A robot's tool hose is drawn back by a spring, and this piece houses both on top of the forearm and guides the ring of 71 mm diameter that pulls the hose. With the hose's axis as datum, the carrying plate lies 59 mm below and reaches at least 64 mm to each side; end pieces fill the first 18 mm and the last 77 mm of the length and must be held against 220 N, and between them the ring, 16 mm long, travels 322 mm. Two M6 screw heads stand on the plate 45 mm to each side and 9 mm from the rear end, and two more 14 mm to each side and 16 mm from the front end; the whole unit has to come off from above with the hose in it, and 1,000 are built a year.

The lengths add up to 18 + 16 + 322 + 77 = 433 mm. Over all of that the section can stay the same, so an extrusion in aluminium 6063-T6 gives tube, legs and feet in one, with no welding to warp the bore. About 430 m a year justifies the die.

The bore is 72 mm, 1 mm wider than the ring, and the wall is 4 mm. Two legs 5 mm thick end in feet that point outward to 54 mm. Six M5 holes in the feet can be reached from above beside the tube, so the unit lifts off with the hose inside. Two holes of 12 mm let the feet sit over the rear screw heads on the plate, and the front ones lie between the legs.

A keel under the tube thickens the wall to 9 mm. It holds two M6 threads, whose screws reach into the end pieces as pins and take the spring's 220 N.

After sawing, it only has to be drilled, tapped and painted.

The part in OpenSCAD (millimetres):

```openscad
// Retractor tube. z runs forward along the hose's axis, with the tube's rear end at 207 and its front end at 640; y points down to the plate.

$fn = 96;

GASKET = 1;
CLEARANCE = 5.5;  // M5
THREAD = 6;       // M6

// the carrying plate and its screws are in the forearm's coordinates: y forward, z up, and the hose's axis at z = 135
HATCH_AT = [0, 128, 69];
DRESS_THICK = 6;
DRESS_TOP = HATCH_AT.z + GASKET + DRESS_THICK;
RETRACTOR_AXIS = 135;
RETRACTOR = 80;
RETRACTOR_WALL = 4;
RETRACTOR_SPAN = [207, 640];
RETRACTOR_BORE = RETRACTOR - 2 * RETRACTOR_WALL;
RETRACTOR_HIGH = RETRACTOR_AXIS - DRESS_TOP;
RETRACTOR_LEG = [24, 54, 5];  // from x, to x, thick
RETRACTOR_KEEL = [14, 9];     // wide, and the wall's thickness there
RETRACTOR_FILLET = 1;
FOOT_BOLTS = [for (x = [-47, 47], z = [245, 435, 625]) [x, z]];
HEAD_HOLE = 12;  // in each foot, round the head of one of the plate's rear screws
HEAD_HOLES = [for (x = [-45, 45]) [x, HATCH_AT.y + 88]];
KEEL_BOLTS = [for (z = [216, 610]) [0, z]];

eps = 1;

// Cuts along y through a wall whose outer face is at y = face; the places are [x, z].
module holes(places, diameter, face, thick) {
    for (p = places)
        translate([p[0], face + eps, p[1]])
            rotate([90, 0, 0])
                cylinder(d = diameter, h = thick + 2 * eps);
}

module leg() {
    inner = RETRACTOR_LEG[0];
    outer = RETRACTOR_LEG[1];
    thick = RETRACTOR_LEG[2];
    polygon([
        [inner, 0],
        [inner + thick, 0],
        [inner + thick, RETRACTOR_HIGH - thick],
        [outer, RETRACTOR_HIGH - thick],
        [outer, RETRACTOR_HIGH],
        [inner, RETRACTOR_HIGH]
    ]);
}

module retractor_outline() {
    circle(d = RETRACTOR, $fn = 240);
    translate([-RETRACTOR_KEEL[0] / 2, 0])
        square([RETRACTOR_KEEL[0], RETRACTOR_BORE / 2 + RETRACTOR_KEEL[1]]);
    leg();
    mirror([1, 0]) leg();
}

module retractor_section() {
    r = RETRACTOR_FILLET;
    difference() {
        // inner corners, then outer corners
        offset(r = r) offset(delta = -r)
            offset(r = -r) offset(delta = r)
                retractor_outline();
        circle(d = RETRACTOR_BORE, $fn = 240);
    }
}

difference() {
    translate([0, 0, RETRACTOR_SPAN[0]])
        linear_extrude(height = RETRACTOR_SPAN[1] - RETRACTOR_SPAN[0])
            retractor_section();
    holes(FOOT_BOLTS, CLEARANCE, RETRACTOR_HIGH, RETRACTOR_LEG[2]);
    holes(HEAD_HOLES, HEAD_HOLE, RETRACTOR_HIGH, RETRACTOR_LEG[2]);
    holes(KEEL_BOLTS, THREAD, RETRACTOR_BORE / 2 + RETRACTOR_KEEL[1], RETRACTOR_KEEL[1]);
}
```
